The nut turns the user's hand torque, 8 N m, into 5 kN on three chuck jaws. Heights are from its rear face.

- **Jaws:** rods at 15 degrees, converging forwards. Their backs lie at 12.86 mm radius at height 0 and 11.25 at height 6. Buttress teeth of 1.8 mm pitch, 4 and 45 degrees, start 0.7 mm below the backs. Open jaws stop on the nut at height 6.
- **Balls:** 24 of 3 mm on a 31 mm circle, centres at -1.15, bearing 15 degrees inwards.
- **Body:** the nut passes over 19.4 mm, and then turns round a cone, 22.6 mm across at height 0 and 19.4 at height 6.
- **Ratchet ring:** 26.2 mm across, from height 6.15.
- **Pawl spring:** an open ring, 30.6 mm outside, at 7.5 to 12.5. Its two 6 mm humps reach outwards at ±60 degrees; a 9.2 mm tab points down at 180.
- **Liner:** bore 33.2. Three ribs, 4.2 mm wide at 15.5 mm radius, drive the nut at 0, 120 and 240 degrees after 20 degrees of free play.

100,000 yearly.

Thread and ball track both need a hard surface, so the nut is 16MnCr5, turned from tube, thread-milled and case-hardened. The track is then ground.

The threaded part is 33 mm across and 6 mm high, which gives just over three turns of thread. The thread lies on a 15 degree cone, so it follows the jaws' backs, and it is open at both ends for the cutter. Its root stays 0.4 mm inside the line of the backs, which leaves solid face for the open jaws to stop on. The smallest bore is 19.7 mm and clears the body.

A thin collar, 30.6 mm inside, rises 6.5 mm in front and holds the spring, which lies on a 1.5 mm ledge. Six slots, 9.5 mm wide, serve everything: three for the ribs with their 20 degrees of play, two for the humps and one for the tab. Equal slots can be milled straight across. The ball track is open outwards for the wheel.

CAD program (build123d, mm):

```python
"""Nut. Its z starts at its rear face. Stations, such as NUT_Z and APEX_Z, where the jaws' axes meet, are from the rear face of the chuck's body."""

from math import ceil, cos, radians, tan
from build123d import *

EDGE = 0.3  # chamfers
JAW_ANGLE = 15
APEX_Z = 58
JAW_D = 5.95
LEAD = 1.8
LOAD_FLANK, BACK_FLANK = 4, 45  # a buttress thread, whose steep flank drives the jaws forward
THREAD_DEPTH = 1
STOP_LAP = 0.4
SLOPE, SLANT = tan(radians(JAW_ANGLE)), 1 / cos(radians(JAW_ANGLE))
STEEP, SHALLOW = tan(radians(LOAD_FLANK)), tan(radians(BACK_FLANK))
NUT_D, NUT_Z, NUT_H = 33, 21.5, 6
NUT_MOUTH, NUT_CHAMFER = 25.2, 0.7  # the thread starts in a countersink
THREAD_END = NUT_H + 0.1  # its root leaves the front face between two jaws
COLLAR_BORE, COLLAR_H = 30.6, 6.5
LEDGE_BORE, LEDGE_H = 28, 1.5  # the spring lies on it
SLOTS, SLOT_W = 6, 9.5
BALL_D = 3
BALL_CIRCLE = 31
TRACK_R, TRACK_DEPTH, CONTACT = 1.6, 0.35, 15  # the ground track; the balls bear so many degrees off the axis
TRACK_AT = Vector(0, TRACK_R - BALL_D / 2).rotate(Axis.Z, CONTACT)  # from the centre of the track's arc to a ball's
NOSE_D = 16
UP = (Align.CENTER, Align.CENTER, Align.MIN)


def bore_r(z):
    """Distance of a jaw's axis from the chuck's, at a station."""
    return (APEX_Z - z) * SLOPE


def back_r(z):
    """Distance of a jaw's back from the chuck's axis, at a station."""
    return bore_r(z) + JAW_D / 2 * SLANT


def crest_r(z):
    """Radius of the nut's conical bore, z from its rear face."""
    return back_r(NUT_Z + z) - STOP_LAP - THREAD_DEPTH


behind, ahead = THREAD_DEPTH / (1 + SLOPE * STEEP), THREAD_DEPTH / (1 - SLOPE * SHALLOW)  # depths of the groove's two flanks
groove = [(behind, -behind * STEEP), (0, 0), (ahead, ahead * SHALLOW)]
roots = [THREAD_END + k * LEAD for k in range(-ceil(NUT_H / LEAD) - 1, 1)]
coils = [Helix(LEAD * SLANT, LEAD, crest_r(root) + THREAD_DEPTH - depth, center=(0, 0, root + z), cone_angle=-JAW_ANGLE).edge()
         for root in roots for depth, z in groove]
thread = Shell([Face.make_surface_from_curves(a, b) for a, b in zip(coils, coils[1:])])  # conical, right-handed
with BuildPart() as nut:
    with BuildSketch(Plane.XZ):
        Polygon((2 * crest_r(NUT_CHAMFER) - NUT_MOUTH / 2, 2 * NUT_CHAMFER), (NUT_MOUTH / 2, 0), (NUT_D / 2, 0),
                (NUT_D / 2, NUT_H), (NOSE_D / 2, NUT_H), align=None)
        with Locations((BALL_CIRCLE / 2 - TRACK_AT.X, TRACK_DEPTH - TRACK_R)):
            SlotCenterPoint((TRACK_R, 0), (0, 0), 2 * TRACK_R, mode=Mode.SUBTRACT)  # the ball track, open outward
    revolve(axis=Axis.Z)
    split(bisect_by=thread)
    for bore, height in ((LEDGE_BORE, LEDGE_H), (COLLAR_BORE, COLLAR_H)):
        with BuildSketch(Plane.XY.offset(NUT_H)):
            Circle(NUT_D / 2)
            Circle(bore / 2, mode=Mode.SUBTRACT)
        extrude(amount=height)
    chamfer(nut.edges().group_by(Axis.Z)[-1].sort_by(SortBy.RADIUS)[-1], EDGE)
    with Locations((0, 0, NUT_H)), PolarLocations(NUT_D / 2, SLOTS):
        Box(SLOT_W, SLOT_W, COLLAR_H, align=UP, mode=Mode.SUBTRACT)

result = nut.part
```
